The cable arm of our rudder servo runs on its own large bearing. What is missing is the piece that brings the torque from the output shaft to the arm, 2.64 N m in both directions and without play.

Datum is the flat top of the arm's cup, z = 0, on the shaft's axis.

- The cup is 21.8 mm across, with an 8.5 mm central hole and four M2.5 threads on a 13 mm circle. Socket screws 5 mm long go in from above; the threads are 3.2 mm deep. The cup slides along its bearing, with 0.3 mm to spare beneath, so its height follows the hub.
- The steel shaft ends at z = -3.0 mm. Its top 3 mm has a 24-tooth spline with 90 degree serrations, 5.8 mm over the tips and 5.3 mm at the root, and there is an M2.5 thread in its end for a pan-head screw 6 mm long.
- A fixed floor lies at z = -6.4 mm.

It is in plain view and gets splashed. Make 3,000 a year.

No play means the spline has to be tight, so the centre screw draws the hub on: each flank is 0.005 mm tight, while tips and roots stay clear. 6061-T6 is strong enough. Over some 2.1 mm of full engagement the flanks see 943 N / (24 x 0.2 x 2.1) = 94 MPa. It is turned from bar, drilled in a jig, rotary-broached and anodised.

An 8.4 mm boss reaches down through the cup to z = -6.1 mm, 0.3 mm above the floor. It has 0.05 mm all round in the cup's hole, so the hub does not force the arm off its bearing's centre. A groove 0.7 mm wide at the end of the socket takes the broach's chips.

The flange is 19.8 mm across and 2 mm thick, so the 5 mm screws enter the cup by 3 mm and do not bottom. Each carries 2640 / (4 x 6.5) = 102 N. The centre screw's head sits in a recess over a 1.8 mm web, leaving 4.2 mm of its thread for the shaft.

The model, in CadQuery:

```python
"""Hub. Takes the torque from the spline to the arm; z = 0 lies on the cup. The centre screw draws it onto the spline."""

from math import cos, pi, sin
import cadquery as cq

EDGE = 0.3  # chamfer on the edges at the boss's end
LEAD_IN = 0.2
GASKET_GAP = 0.3
COVER_Z = 0.8
COVER_H = 2
CASE_H = 14.5
DECK_H = 5.3
CASE_Z = COVER_Z + COVER_H + GASKET_GAP
DECK_Z = CASE_Z + CASE_H + GASKET_GAP
TRAY_Z = DECK_Z + DECK_H
FLOAT = 0.05
BUSH_FLANGE_T = 0.2
FIRST_SEAT_L = 1
FIRST_PINION_W = 1.7
FIRST_WHEEL_TOP = TRAY_Z + BUSH_FLANGE_T + FLOAT + FIRST_SEAT_L
THIRD_Z = FIRST_WHEEL_TOP + FIRST_PINION_W + FLOAT
OUTPUT_Z = THIRD_Z + 0.1
LARGE_BEARING = (12, 18, 4)
SHAFT_L = 15.7
SPLINE_D = 5.8
SPLINE_ROOT = 5.3
SPLINE_APEX = 5.2
SPLINE_TEETH = 24
SPLINE_GRIP, SPLINE_TIP_PLAY, CHIP_GROOVE_W, HUB_GROOVE_D = 0.014, 0.1, 0.7, 6.1  # the hub is 0.005 tight on each flank; the broach runs out in a groove
SKIRT_H = 3.5
FLANGE_T = 2.7
STEP_H = 4
PAD_H = 3.1
SHOULDER_H = 0.8
FLANGE_TOP = SKIRT_H + FLANGE_T
STEP_TOP = FLANGE_TOP + STEP_H
PAD_TOP = STEP_TOP + PAD_H
POST_Z = PAD_TOP + SHOULDER_H
TRAY_H = POST_Z + LARGE_BEARING[2]
CUP_H = 7.5
CUP_BORE_H = 4.1
CUP_FLOAT = 0.3
HUB_D, HUB_T, HUB_CHAMFER, HUB_RECESS_D, HUB_RECESS_H, HUB_PCD, HUB_HOLE = 19.8, 2, 1.2, 6.8, 3.2, 13, 2.7
HUB_BOSS_D, HUB_BOSS_H, HUB_PILOT = 8.4, 6.1, SPLINE_ROOT + SPLINE_TIP_PLAY
ARM_Z = TRAY_Z + TRAY_H + CUP_FLOAT - CUP_BORE_H
HUB_Z = ARM_Z + CUP_H
HUB_SOCKET_H = OUTPUT_Z + SHAFT_L - (HUB_Z - HUB_BOSS_H)
HUB_SCREWS = [(HUB_PCD / 2 * cos(k * pi / 2), HUB_PCD / 2 * sin(k * pi / 2)) for k in range(4)]


def spline_face(socket=False):
    """The 24-tooth servo spline, or the hub's socket, which grips its flanks and clears its tips and roots."""
    tooth, play = SPLINE_D / 10, SPLINE_TIP_PLAY * socket
    return (
        cq.Sketch()
        .circle(SPLINE_D / 2 + play / 4)
        .parray((SPLINE_APEX - SPLINE_GRIP * socket) / 2 + tooth, 0, 360, SPLINE_TEETH)
        .regularPolygon(tooth, 4, mode="s")
        .reset()
        .circle((SPLINE_ROOT + play) / 2)
        .clean()
    )


r, boss, recess, floor = HUB_D / 2, HUB_BOSS_D / 2, HUB_RECESS_D / 2, HUB_SOCKET_H - HUB_BOSS_H
hub = (
    cq.Workplane("XZ")
    .polyline([(HUB_PILOT / 2 + EDGE, -HUB_BOSS_H), (boss - EDGE, -HUB_BOSS_H), (boss, EDGE - HUB_BOSS_H), (boss, 0), (r, 0), (r, HUB_T - HUB_CHAMFER), (r - HUB_CHAMFER, HUB_T),
               (recess + LEAD_IN, HUB_T), (recess, HUB_T - LEAD_IN), (recess, HUB_T - HUB_RECESS_H), (HUB_HOLE / 2, HUB_T - HUB_RECESS_H), (HUB_HOLE / 2, floor),
               (HUB_GROOVE_D / 2, floor), (HUB_GROOVE_D / 2, floor - CHIP_GROOVE_W), (HUB_PILOT / 2, floor - CHIP_GROOVE_W), (HUB_PILOT / 2, EDGE - HUB_BOSS_H)])
    .close()
    .revolve(360, (0, 0, 0), (0, 1, 0))
)
socket = (
    cq.Workplane("XY", origin=(0, 0, -HUB_BOSS_H))
    .placeSketch(spline_face(socket=True))
    .extrude(HUB_SOCKET_H - CHIP_GROOVE_W / 2)
)
screws = cq.Workplane("XY").pushPoints(HUB_SCREWS).circle(HUB_HOLE / 2).extrude(HUB_T)

result = hub.cut(socket).cut(screws)
```
